- Keeps a 5 ml syringe in the forearm of a toy arm.
- Measured from the middle of the syringe's flange, on its axis. The forearm supports the lower half; this part closes the upper half.
- Flange: 26 mm wide, 15.6 mm high, 1.2 mm thick. Barrel behind it: 13.6 mm across. Plunger ahead of it: up to 12 mm across.
- Two screw bosses of the forearm end level with the axis, at 17.2 mm to each side, for 2.3 × 8 mm screws with 4.4 mm heads.
- The water pushes the barrel rearward with up to 30 N.
- A slider comes to within 15.4 mm ahead of the flange. From 3.95 mm behind it, only the 23 mm between two rails is free.
- A child fits it and may take it off to change the syringe. 50,000 a year.

The flange is the surest hold on a plain barrel, so that is where I take the 30 N. A saddle 5.4 mm thick stands over it, with a groove 1.6 mm wide. That leaves 0.2 mm of play on each face and 1.9 mm of wall in front and behind. The crown rises to 10 mm, 2 mm above the groove.

Two round bosses, 7.6 mm across, stand on the forearm's. Their screw seats are 3 mm above the axis, so an 8 mm screw gets 5 mm of thread below.

A hood runs 11 mm each way from the flange: over the barrel behind, between the rails, and over the plunger ahead, short of the slider. It is moulded in ABS and parted at its foot. Tunnel and groove open downward, so one core forms both.

The model, in FreeCAD:

```python
"""Syringe cover."""

import math

import FreeCAD as App
import Part
from FreeCAD import Vector

DRAFT = 1.0
RIB_DRAFT = 0.6  # thin walls, ribs and bores
WALL = 1.6
FAR = 300
CLEAR_D = 2.5
SINK_D = 4.8
BORE = 12
BARREL_D = 13.6
FLANGE_W = 26
FLANGE_H = 15.6
FLANGE_END = 9
FLANGE_T = 1.2
SADDLE_T = 7.4
SADDLE_SCREW_X = 17.2
SADDLE_BOSS_D = 7.6
SADDLE_BOSS_H = 7.3
SADDLE_TOP = 10
SADDLE_SEAT = 3
HOOD_L = 11
SEAM_W, SEAM_DEPTH = 0.8, 0.3  # across the saddle's crown
FLANGE_SLOT = (-FLANGE_T / 2 - 0.2, FLANGE_T / 2 + 0.2)


def disc(d):
    circle = Part.makeCircle(d / 2, Vector(0, 0, 0), Vector(0, 1, 0))
    return Part.Face(Part.Wire([circle]))


def outline(*corners):
    """A front view through (x, z), or (x, z, radius) where the corner is round."""
    points = [Vector(corner[0], 0, corner[1]) for corner in corners]
    arcs, starts, ends = [], [], []
    for i, corner in enumerate(corners):
        p = points[i]
        if len(corner) == 2:
            starts.append(p)
            ends.append(p)
            arcs.append(None)
            continue
        r = corner[2]
        a = (points[i - 1] - p).normalize()
        b = (points[(i + 1) % len(points)] - p).normalize()
        angle = a.getAngle(b) / 2
        start = p + a * (r / math.tan(angle))
        end = p + b * (r / math.tan(angle))
        middle = p + (a + b).normalize() * (r / math.sin(angle) - r)
        starts.append(start)
        ends.append(end)
        arcs.append(Part.Arc(start, middle, end).toShape())
    edges = []
    for i, arc in enumerate(arcs):
        edges.append(Part.LineSegment(ends[i - 1], starts[i]).toShape())
        if arc:
            edges.append(arc)
    return Part.Face(Part.Wire(edges))


def symmetric(*half):
    """An outline from its right half."""
    return outline(*half, *[(-x, *rest) for x, *rest in reversed(half) if x])


def span(face, y0, y1, z0, z1, taper=RIB_DRAFT):
    """Runs a front view (x, z) from y0 to y1, between two heights; its ends lean in from z0 by the draft."""
    lean = abs(z1 - z0) * math.tan(math.radians(taper))
    side = Part.makePolygon([
        Vector(-FAR, y0, z0),
        Vector(-FAR, y1, z0),
        Vector(-FAR, y1 - lean, z1),
        Vector(-FAR, y0 + lean, z1),
        Vector(-FAR, y0, z0),
    ])
    slab = Part.Face(side).extrude(Vector(2 * FAR, 0, 0))
    bar = face.translated(Vector(0, -FAR, 0)).extrude(Vector(0, 2 * FAR, 0))
    return bar.common(slab)


def flange_plan(grow=0):
    w, h, end = FLANGE_W / 2 + grow, FLANGE_H / 2 + grow, FLANGE_END / 2 + grow
    return symmetric((4, -h, 6), (w, -end, 2), (w, end, 2), (4, h, 6))


def make_boss():
    top = SADDLE_BOSS_D / 2 - SADDLE_BOSS_H * math.tan(math.radians(DRAFT))
    boss = Part.makeCone(SADDLE_BOSS_D / 2, top, SADDLE_BOSS_H)
    rim = [e for e in boss.Edges if e.CenterOfMass.z > SADDLE_BOSS_H - 0.01]
    return boss.makeFillet(0.4, rim)


def make_screw_hole():
    depth = SADDLE_BOSS_H - SADDLE_SEAT
    seat = SINK_D / 2 - depth * math.tan(math.radians(RIB_DRAFT))
    sink = Part.makeCone(seat, SINK_D / 2, depth, Vector(0, 0, SADDLE_SEAT))
    return sink.fuse(Part.makeCylinder(CLEAR_D / 2, SADDLE_BOSS_H))


def make_syringe_cover():
    """Its origin is the middle of the barrel's flange."""
    half, r = SADDLE_T / 2, BARREL_D / 2

    end_x, end_z = SADDLE_SCREW_X - 2, SADDLE_BOSS_H - 0.6
    right, left = Vector(end_x, 0, end_z), Vector(-end_x, 0, end_z)
    arc = Part.Arc(right, Vector(0, 0, SADDLE_TOP), left).toShape()
    base = Part.makePolygon([
        left,
        Vector(1.8 - SADDLE_SCREW_X, 0, 0),
        Vector(SADDLE_SCREW_X - 1.8, 0, 0),
        right,
    ])
    crown = Part.Face(Part.Wire([arc] + base.Edges))
    cover = span(crown, -half + 1, half - 1, 0, SADDLE_TOP, DRAFT)

    seam = outline((-end_x, end_z), (end_x, end_z), (end_x, SADDLE_TOP + 1), (-end_x, SADDLE_TOP + 1))
    seam = seam.cut(crown.translated(Vector(0, 0, -SEAM_DEPTH)))
    cover = cover.cut(span(seam, -SEAM_W / 2, SEAM_W / 2, SADDLE_TOP + 1, 0))

    hood = symmetric((r + 2.6, 0), (r - 0.3, r + 2, 1))
    cover = cover.fuse(span(hood, 0, HOOD_L, 0, SADDLE_TOP, DRAFT))
    cover = cover.fuse(span(disc(BORE + 0.6 + 2 * WALL), -HOOD_L, 0, 0, SADDLE_TOP, DRAFT))

    for x in (-SADDLE_SCREW_X, SADDLE_SCREW_X):
        cover = cover.fuse(make_boss().translated(Vector(x, 0, 0)))
        cover = cover.cut(make_screw_hole().translated(Vector(x, 0, 0)))

    cover = cover.cut(span(disc(BARREL_D + 0.1), 0, HOOD_L + 1, 0, SADDLE_TOP))
    cover = cover.cut(span(disc(BORE + 0.6), -HOOD_L - 1, 0.5, 0, SADDLE_TOP))
    cover = cover.cut(span(flange_plan(0.2), *FLANGE_SLOT, 0, FLANGE_H))
    return cover.removeSplitter()


result = make_syringe_cover()
Part.show(result)
```
